A dredger's boom swings on two arms, each on its own 25 mm pin held in two hull plates. This is the hub at the arm's end.

The hull plates' facing sides are 69.65 mm apart; take the inner one as zero. The arm is a 9.53 mm plate of S355 that lies from 53.65 to 63.2 mm, and reaches about 42 mm round the pin's axis. Two bought bronze bushes, 25 mm bore, 32 mm outside and 20 mm long with a 3.5 mm flange, go in from the ends and run against the hull plates. Left and right hub must share one axis after the boom is welded.

The pin loads each hub with up to 15 kN while the boom swings 36 degrees, slowly, under water. 80 a year.

Length comes first. The two bush flanges take 7 mm of the 69.65 mm gap, and a boss of 61.6 mm leaves about 1 mm of play in all, enough for paint and welding. Using the whole gap sets the bushes far apart, which matters because the arm sits near one end.

The arm sits almost over the outer bush, so I let that one take the whole load: 15 kN on 20 × 25 = 500 mm2 gives 30 MPa, which bronze can bear at slow swing.

Outside it is 50 mm. That leaves a 9 mm wall round the bushes, and 17 mm of arm plate round the weld. I turn it from S355 bar, the arm's own steel, and break the outer edges by 0.8 mm.

Welding pulls the arms out of line. So the bore is left small at first, and both bosses are bored to 32 mm in one pass through the finished boom. The bore's own edges are broken only then, also by 0.8 mm, so the bushes start easily; boring would cut away such a chamfer made before.

The model, in CadQuery:

```python
"""Arm boss. z = 0 is its inner end, 4 mm out from the inner hull plate. Both are bored in line once the boom is welded."""

import cadquery as cq

BOSS_D = 50
BOSS_L = 61.6
BUSH_D = 32


def bush(d, bore, length, edge=0.5):
    """A ring with its four edges broken."""
    return (
        cq.Workplane("XY")
        .circle(d / 2)
        .circle(bore / 2)
        .extrude(length)
        .faces("<Z or >Z")
        .edges()
        .chamfer(edge)
    )


result = bush(BOSS_D, BUSH_D, BOSS_L, 0.8)
```
